- Hinge pin at the foot of a rock breaker's boom. Distances run along the pin from the boom's middle plane.
- The fork's two sides reach from 185 to 250, with bores of 100.
- The boom's hub turns on the pin in two hardened bushes, bored 100, which bear from 78 to 176 on each side.
- Lift cylinder in a shock: 510 kN across the pin.
- Swing stalled: a couple of 130 kN m that tries to cock the hub on the pin.
- A keeper plate, 12 thick, lies on one outer face of the fork, its edge 40.75 from the pin's axis. It must stop the pin from turning and from sliding.
- Grease comes through an M16 × 1.5 nipple at that end and must come out midway between the bushes.
- Dust and water; 60 a year.

The stalled swing governs. The fork holds the couple with 130 / 0.435 = 299 kN a side, and each bush's middle lies 90 inside the fork's. That bends the pin with 27 kN m, or 275 MPa at 100 diameter. S355 bar over 100 thick, from which it would be turned, yields at 295, so the pin is 42CrMo4. Its surface is induction hardened and ground, because it runs in hard bushes.

- Diameter 99.8 in bores of 100, so that it goes in by hand; 3 mm chamfers lead it.
- Length 526: the fork's 500, with 4 beyond one side and 22 at the keeper's end.
- A cross slot, 12.5 wide and 10 deep, takes the keeper. One slot stops both turning and sliding, and the pin needs no head.
- The grease drilling starts at 14.5, the nipple's thread core, and narrows to 12 after 140. A 6 mm cross hole lets the grease out in the middle.

CAD program (OpenSCAD, mm):

```openscad
// Foot pin. Z runs along it and out at the keeper's end, from the fork's outer face there; the boom's middle plane lies at Z = -250.

$fn = 192;
eps = 0.01;

PIN_D = 100;
PIN_PLAY = 0.2;
// standing out at each end, and the lead-in
PIN_HEAD = 22;
PIN_TAIL = 4;
PIN_LEAD = 3;
KEEPER_BITE = 10;
KEEPER_SLOT = 12.5;
// DIN 3404 nipple; beyond 140 the drilling narrows
GREASE_THREAD = [16, 1.5];
GREASE_CROSS_D = 6;
GREASE_STEP = [12, 140];
PLATE = 25;  // doublers, cheeks and bosses
POST_HALF = 185;
POST_CHEEK_T = 40;
POST_OUTER = POST_HALF + POST_CHEEK_T;
POINT = tan(31);  // the depth of a drill's point for each mm of its radius

// A round bar from z0 to z1, with a lead-in at each end.
module turned(d, z0, z1, lead) {
    r = d / 2;
    rotate_extrude()
        polygon([
            [0, z0], [r - lead, z0], [r, z0 + lead],
            [r, z1 - lead], [r - lead, z1], [0, z1]
        ]);
}

// A drilled hole with its point, along +Z from its mouth.
module drill(d, depth) {
    rotate_extrude()
        polygon([
            [0, -eps], [d / 2, -eps],
            [d / 2, depth], [0, depth + d / 2 * POINT]
        ]);
}

// A thread is plain, at its major diameter.
module tapped(thread, depth, drilled) {
    drill(thread[0] - thread[1], drilled);
    translate([0, 0, -eps])
        cylinder(d = thread[0], h = depth + eps);
}

module pin_drillings(d, outlet) {
    narrow = GREASE_STEP[0];
    step = GREASE_STEP[1];
    reach = PIN_HEAD + outlet + 5;

    translate([0, 0, PIN_HEAD])
        rotate([180, 0, 0])
            tapped(GREASE_THREAD, 12, min(reach, step));
    if (reach > step)
        translate([0, 0, PIN_HEAD - step])
            rotate([180, 0, 0])
                drill(narrow, reach - step);
    translate([-d / 2, 0, -outlet])
        rotate([0, 90, 0])
            drill(GREASE_CROSS_D, d / 2);
}

// grip: the width of the fork; outlet: how far into it the grease comes out
module pin(d, play, grip, outlet) {
    difference() {
        turned(d - play, -grip - PIN_TAIL, PIN_HEAD, PIN_LEAD);
        translate([d / 2 - KEEPER_BITE, -d / 2, 0])
            cube([2 * KEEPER_BITE, d, KEEPER_SLOT]);
        pin_drillings(d, outlet);
    }
}

pin(PIN_D, PIN_PLAY, 2 * (POST_OUTER + PLATE), POST_OUTER + PLATE);
```
